Each limb of a transformer carries a low-voltage coil: 231 V and 361 A, at 8.25 V a turn.

- It is wound on a paper cylinder of oblong plan: two half circles of radius 64 mm, centres 100 mm apart front to rear. The flat sides are backed against inward force.
- Outside stands an insulating cylinder, 180 mm across its flat sides, from 143 mm in front of the centre to 155 mm behind. Oil must flow between the two.
- The high-voltage coil outside that is 260 mm high. Coils and end insulation are clamped within 280 mm.
- Both leads are copper bars, 30 × 5 mm, and leave at the middle of the rear. One lies on the inner cylinder, the other near the outside.
- A short circuit drives 9 kA for 2 s.
- Oil at up to 85 °C in normal service; windings at most 65 K above the air.
- 3,000 coils a year.

231 / 8.25 gives 28 turns, and 361 A wants about 150 mm² of copper. Foil as wide as the coil suits both: one turn a layer, 260 × 0.6 mm, or 156 mm² and 2.3 A/mm². At 9 kA for 2 s it warms by roughly 40 K.

The foil is 260 mm high, like the high-voltage coil, so the two, whose currents are opposed, push on each other with little axial force. The other 20 mm are left for end insulation.

With 0.125 mm of paper a turn and a 0.5 mm wrap, the coil builds up 28 × 0.725 + 0.5 = 21 mm, to 85 mm from the middle. That leaves 5 mm of oil inside the outer cylinder. A 3 mm duct round each curved end cools the middle turns; the flat sides have none, which keeps them thin.

The rear is 12 mm thicker than the front, because both leads lie there. A recess with 40° flanks lets the first turns ride over the inner bar, and a pocket 34 mm wide holds the outer one.

The model, in OpenSCAD:

```openscad
// LV coil.

$fn = 180;

TANK_W = 450;
LV_TURNS = 28;
FOIL_T = 0.6;
FOIL_PAPER = 0.125;
WRAP_T = 0.5;
OBLONG = 100;
REAR_GAIN = 12;  // the LV coil is so much thicker at the rear, where its leads lie; the outer coil follows it
WINDING_H = 260;  // of foil and wire; edge strips and end rings make up the rest, and take the clamping
LV_IN_R = 64;
LV_OUT_R = LV_IN_R + ceil(LV_TURNS * (FOIL_T + FOIL_PAPER) + WRAP_T);
LV_DUCT_R = 74.5;
LV_DUCT_W = 3;
DUCT_ARC = 130;
BLEND_X = 45;  // the centres of the bends from the flat sides into the ends
BAR_W = 30;
BAR_T = 5;
// inner faces of the leads in the coil
START_Y = OBLONG / 2 + LV_IN_R;
FINISH_Y = OBLONG / 2 + REAR_GAIN + LV_OUT_R + LV_DUCT_W - BAR_T - 3;

eps = 0.01;

function arc(radius, from, to, centre = [0, 0], steps = 60) =
    [for (i = [0 : steps])
        let (a = from + (to - from) * i / steps)
        centre + radius * [cos(a), sin(a)]];

// Places its children at the centres of a coil's front and rear ends, each with its y outward.
module coil_ends(gain) {
    translate([0, -OBLONG / 2]) rotate(180) children();
    translate([0, OBLONG / 2 + gain]) children();
}

module oblong(radius, gain) {
    hull() coil_ends(gain) circle(radius);
}

// Flat where it passes the windows; its ends stand out by the ducts that lie inside it.
module coil_outline(radius, ducts = LV_DUCT_W) {
    bend = radius - BLEND_X;
    offset(r = bend) offset(delta = -bend)
        intersection() {
            oblong(radius + ducts, REAR_GAIN);
            square([2 * radius, TANK_W], center = true);
        }
}

// An oil duct round each end of a coil.
module end_ducts(radius, width, gain) {
    from = 90 - DUCT_ARC / 2;
    to = 90 + DUCT_ARC / 2;
    middle = radius + width / 2;
    coil_ends(gain)
        polygon(concat(
            arc(radius + width, from, to),
            arc(width / 2, to, to + 180, middle * [cos(to), sin(to)], 24),
            arc(radius, to, from),
            arc(width / 2, from + 180, from + 360, middle * [cos(from), sin(from)], 24)
        ));
}

// The first turn bridges the start lead; the finish lead lies on the last, padded with crepe paper under the wrap.
module lv_section() {
    drop = 18;
    slope = 40;
    padding = 2;
    foot = BAR_W / 2 + drop / tan(slope);
    difference() {
        coil_outline(LV_OUT_R);
        oblong(LV_IN_R, 0);
        end_ducts(LV_DUCT_R, LV_DUCT_W, REAR_GAIN / 2);
        translate([0, START_Y + BAR_T])
            polygon([[-foot, -drop], [foot, -drop], [BAR_W / 2, 0], [-BAR_W / 2, 0]]);
        translate([0, FINISH_Y + BAR_T / 2])
            square([BAR_W + 2 * padding, BAR_T], center = true);
    }
}

linear_extrude(WINDING_H) lv_section();
```
